Two posts carry the lid of a small robot 28 mm above its printed frame, and ten are needed a year. Below, each post meets an M3 threaded insert, 5 mm long, in a hole 7 mm deep. Above, the 5 mm lid is held by an M3 screw 10 mm long, which the crew undoes often. A hand on the lid presses each post with 50 N. The upright edge of a sensor plug stands only 3.15 mm from the post's axis over part of the height.

The lid screw goes in and out often, so the thread should be metal. The post is aluminium 7075-T6 hexagon bar, which a spanner can hold, and the lathe makes both ends.

The plug sets the size. A bar of 5.5 mm across flats reaches 2.75 mm from the axis and leaves nearly 0.4 mm. Its corners reach 3.18 mm and would just touch, so the post is set with a flat toward the plug.

The lower end is a 6 mm stud. Its first 1.5 mm is relieved to 2.3 mm so that the shoulder seats fully on the frame, and 4.5 mm of thread follows, of which 3.5 mm sits in the insert. The upper thread is 7 mm deep in a 9 mm hole, and the screw uses 5 mm of it. At this bore 19 mm² is left, so 50 N gives 2.6 MPa.

CAD program (CadQuery, mm):

```python
"""Lid post. Hexagon pillar with an M3 stud below and an M3 thread above."""

import math

import cadquery as cq

POST_AF, POST_L, POST_STUD = 5.5, 28, 6
POST_THREAD, POST_DRILL_D, POST_DRILL_L = 7, 2.5, 9
POST_RELIEF_D, POST_RELIEF_W = 2.3, 1.5

stud = (
    cq.Workplane("XZ")
    .polyline([
        (0, 0),
        (0, -POST_STUD),
        (1.1, -POST_STUD),
        (1.5, 0.4 - POST_STUD),
        (1.5, -POST_RELIEF_W),
        (POST_RELIEF_D / 2, -POST_RELIEF_W),
        (POST_RELIEF_D / 2, 0),
    ])
    .close()
    .revolve(360, (0, 0, 0), (0, 1, 0))
)

post = (
    cq.Workplane("XY")
    .polygon(6, POST_AF / math.cos(math.pi / 6))
    .extrude(POST_L)
    .union(stud)
    .faces(">Z")
    .workplane(origin=(0, 0, POST_L))
    .cboreHole(POST_DRILL_D, 3, POST_THREAD, POST_DRILL_L)
)

result = post
```
